- One of two arms that hinge a brush head to the front of a cleaning robot. The head comes off by hand.
- Datum: the pivot axis, a 10 mm removable pin.
- Robot side: a fixed upright ear, 6 mm thick, carries the pin. Its front edge has a flat stop 14 mm ahead of the pivot, from 8 to 40 mm below it. Above, a horn is placed to meet a square face 20 mm ahead of the pivot once the head has risen 20 degrees.
- Head side: the flat rear face of a 30 mm square beam, 45 mm ahead of the pivot and centred at its height.
- The robot's covers start 19.5 mm behind the pivot.
- Travel: 3 degrees down, adjustable, to 20 up.
- Load: the head's 9 N m about the pivot, shared by two arms. Collisions add 820 N rearward on one.
- Wet and gritty; 400 a year.

The arm has to straddle the ear, meet the beam squarely and hold an adjustable stop. Those faces must agree with each other, so I mill it from one block of 6061-T6.

A 6.6 mm slot gives the 6 mm ear 0.3 mm on each side. At 36 mm wide the arm keeps two 14.7 mm cheeks. A collision presses them on the pin with 820 / (2 × 14.7 × 10) = 3 MPa. The slot's floor is 20 mm ahead of the pivot and meets the horn at 20 degrees, which ends the lift. The rear end is rounded to 15 mm about the pin and clears the covers by 4.5 mm at any angle.

Two M6 threads, 22 mm apart, take screws through the beam. Below them a lug, 18 mm thick, reaches down past the beam. Its M6 stop screw sits 28 mm below the pivot, where a spanner reaches it under the beam. At rest it carries 4.5 N m / 0.028 m = 161 N.

The model, in FreeCAD:

```python
"""Head arm. Fork between beam and side frame; its origin lies on the pivot"""

import FreeCAD as App
import Part
from FreeCAD import Vector

PITCH = {3: 0.5, 4: 0.7, 5: 0.8, 6: 1, 8: 1.25}
TUBE = 30
SIDES = (-1, 1)
BEAM_Y = 95
BEAM_REAR = BEAM_Y + TUBE / 2
PIVOT_Y = 155
PIN_D = 10
ARM_W, ARM_R, ARM_L, ARM_SLOT, ARM_THROAT = 36, 15, PIVOT_Y - BEAM_REAR, 6.6, 20
ARM_LUG, ARM_DROP, ARM_BOLT_X, ARM_THREAD = 18, 38, 11, 14
STOP_DROP = 28
X, Y = Vector(1, 0, 0), Vector(0, 1, 0)


def tapped(d, depth, at, way):
    """A blind tapped hole from at along way, with the drill's run-out and point."""
    core, drilled = (d - PITCH[d]) / 2, depth + 3 * PITCH[d]
    thread = Part.makeCylinder(d / 2, depth, at, way)
    runout = Part.makeCylinder(core, drilled - depth, at + way * depth, way)
    point = Part.makeCone(core, 0, 0.6 * core, at + way * drilled, way)
    return thread.fuse(runout).fuse(point)


side = [(0, ARM_R), (-ARM_L, ARM_R), (-ARM_L, -ARM_DROP, 3), (ARM_LUG - ARM_L, -ARM_DROP, 3), (ARM_LUG - ARM_L, -ARM_R, 9), (0, -ARM_R)]
points = [Vector(-ARM_W / 2, c[0], c[1]) for c in side]
nose = Part.Arc(points[-1], Vector(-ARM_W / 2, ARM_R, 0), points[0]).toShape()
profile = Part.Wire(Part.makePolygon(points).Edges + [nose])
arm = Part.Face(profile).extrude(X * ARM_W)
for y, z, radius in (c for c in side if len(c) > 2):
    corner = [e for e in arm.Edges if e.CenterOfMass.distanceToPoint(Vector(0, y, z)) < 0.001]
    arm = arm.makeFillet(radius, corner)

arm = arm.cut(Part.makeCylinder(PIN_D / 2, ARM_W, Vector(-ARM_W / 2, 0, 0), X))
arm = arm.cut(Part.makeBox(ARM_SLOT, 3 * ARM_R, 2 * ARM_DROP, Vector(-ARM_SLOT / 2, -ARM_THROAT, -ARM_DROP)))
for s in SIDES:
    arm = arm.cut(tapped(6, ARM_THREAD, Vector(s * ARM_BOLT_X, -ARM_L, 0), Y))
arm = arm.cut(Part.makeCylinder(6 / 2, ARM_L, Vector(0, -ARM_L, -STOP_DROP), Y))

result = arm
Part.show(result)
```
